The pilot's thumbs rest on these knobs throughout a race, so they must not slip, and they should look like metal and keep that look. Each knob is fixed for good in an ABS dome on the stick. Measured from the stick's pivot, the dome's socket runs from 12.2 to 15.9 mm and widens from 4.96 to 5.09 mm. The stick tilts 25 degrees on both axes at once. Round it is a fixed window 20.5 mm square, whose edge stands about 15 mm above the pivot at mid-side and about 14 mm where its round corners begin; nothing on the knob may touch it within that travel. The thumb presses with up to 20 N. The complete transmitter may be 70 mm high and the pivot is 31 mm above the table. 200,000 a year are needed.

I want a metal surface without the weight of metal, so the knob is moulded in ABS, which plates well, and then chromed. The shank is masked, because cement must bond to the plastic and not to chrome.

The shank is 5 mm thick with a slight taper that follows the socket. At the window's edge a 25 degree tilt moves the axis 15 x tan 25° = 7.0 mm sideways. Half the shank adds 2.8 mm, which makes 9.8 mm, or about 10 mm with both axes tilted, against the window's 10.25 mm. The shank therefore stays slim there, and only above it does the knob widen to 12.2 mm.

Twelve shallow grooves round the rim and a raised edge on top give the thumb its grip. A 2 mm hole runs up the middle from below and leaves a 1.5 mm wall in the shank. The top ends 59.4 mm above the table.

CAD program (build123d, mm):

```python
"""Knob."""

import functools
import math
from build123d import *

UP = (Align.CENTER, Align.CENTER, Align.MIN)
DRAFT = 1
SHANK_L = 4.6
KNOB_CORE_D = 2
KNOB_FOOT_D = 5
KNOB_D = 12.2
KNOB_CONE = 8.2
KNOB_RIM = 2.2
KNOB_H = 11.6
KNOB_RIBS = 12


def lean(height, angle=DRAFT):
    return height * math.tan(math.radians(angle))


@functools.cache
def make_knob():
    """Ribbed knob on a 5 mm shank. z = 0 is the shank's upper end, 16.8 mm above the stick's pivot. Past the stick's stops, the shank bears on the fixed window's edge."""
    rim = KNOB_CONE + KNOB_RIM
    with BuildPart() as knob:
        with BuildSketch(Plane.XZ):
            with BuildLine():
                core, end = KNOB_CORE_D / 2, KNOB_FOOT_D / 2 - lean(SHANK_L)
                Polyline((0, KNOB_H - 0.3), (0, rim - 1), (core - lean(rim + SHANK_L, 0.6 * DRAFT), rim - 1), (core, -SHANK_L), (end - 0.2, -SHANK_L), (end, 0.3 - SHANK_L),
                         (KNOB_FOOT_D / 2, 0), (KNOB_FOOT_D / 2 + 0.2, 2.5), (KNOB_D / 2, KNOB_CONE), (KNOB_D / 2, rim))
                RadiusArc((KNOB_D / 2, rim), (KNOB_D / 2 - 1.6, KNOB_H), -2)
                Polyline((KNOB_D / 2 - 1.6, KNOB_H), (KNOB_D / 2 - 2, KNOB_H - 0.3), (0, KNOB_H - 0.3))
            make_face()
        revolve()
        with Locations((0, 0, KNOB_CONE - 1)):
            with PolarLocations(KNOB_D / 2 + 0.7, KNOB_RIBS, 180 / KNOB_RIBS):
                Cylinder(1, KNOB_H, align=UP, mode=Mode.SUBTRACT)
    return knob.part


result = make_knob()
```
